- The sprung half of a drone's payload mount: it hangs on soft dampers and carries the payload.
- Datum: the face on which the damper posts stand; z up.
- Posts: four, 6.5 across, at (±28, ±30), each held by an M4 bolt and a nut below.
- Payload: a tube hanger with M6 threaded ends, 10 across, touching from below at (±46, 0). The M6 heads are 10.5 across.
- Fixed plate above: 74 × 78 with 9 mm corner radii, its underside at z = 4. Nuts and bolts at (±18, 0) reach down from it to z = -5, and must stay clear as the payload sways.
- Load 150 N downward. The payload may swing sideways.
- Stay within 120 across.
- Outdoors; 200 a year.

The fixings fit inside a circle, so this is a turned ring: a slice of 6061 bar, bored, faced and drilled. At 200 a year it needs no tool of its own.

The floor is 3 mm thick. Each hanger end pulls with 75 N, 18 mm outside the line of posts. That is 1.35 N m over a section some 83 mm wide, about 11 MPa. The floor works hardest across the M6 holes. There the 75 N hangs midway between two posts 60 mm apart: 75 × 60 / 4 is 1.13 N m, over the 22.4 mm that the hole leaves of the ring's 29 mm, about 33 MPa. 6061-T6 yields at some 240 MPa, so 3 mm is enough.

A 50 mm hole in the middle clears the plate's nuts by about 3 mm at the nearest point, which leaves room to sway.

The outside is 108 across. A 1.5 mm rim stands 6 mm above the floor, so at rest it reaches 2 mm up round the fixed plate. The plate's corners are 2.5 mm from it. The rim stiffens the thin floor and leaves 1.2 mm beside the M6 heads. Holes are 4.5 for the posts' bolts and 6.6 for the hanger.

CAD program (CadQuery, mm):

```python
"""Damper tray. z = 0 is the underside of its floor; the brief's datum, where the posts stand, is at z = 3."""

import cadquery as cq

CLEAR = {3: 3.4, 4: 4.5, 6: 6.6}


def corners(x, y, at=(0, 0)):
    return [(at[0] + i * x, at[1] + j * y) for i, j in ((1, 1), (-1, 1), (-1, -1), (1, -1))]


ISOLATORS = corners(28, 30)
TRAY_R = 54
TRAY_FLOOR = 3
TRAY_H = 9
TRAY_WALL = 1.5
TRAY_HOLE = 50
BAIL_X = 46


def section(points):
    """Half section of a round piece: radius and height."""
    return cq.Workplane("XZ").polyline(points).close()


TRAY_SECTION = [(TRAY_HOLE / 2, 0), (TRAY_R - 1, 0), (TRAY_R, 1), (TRAY_R, TRAY_H), (TRAY_R - TRAY_WALL, TRAY_H), (TRAY_R - TRAY_WALL, TRAY_FLOOR), (TRAY_HOLE / 2, TRAY_FLOOR)]

tray = (
    section(TRAY_SECTION)
    .revolve(360, (0, 0, 0), (0, 1, 0))
    .copyWorkplane(cq.Workplane("XY", origin=(0, 0, TRAY_FLOOR)))
    .pushPoints(ISOLATORS)
    .hole(CLEAR[4])
    .pushPoints([(BAIL_X, 0), (-BAIL_X, 0)])
    .hole(CLEAR[6])
)

result = tray
```
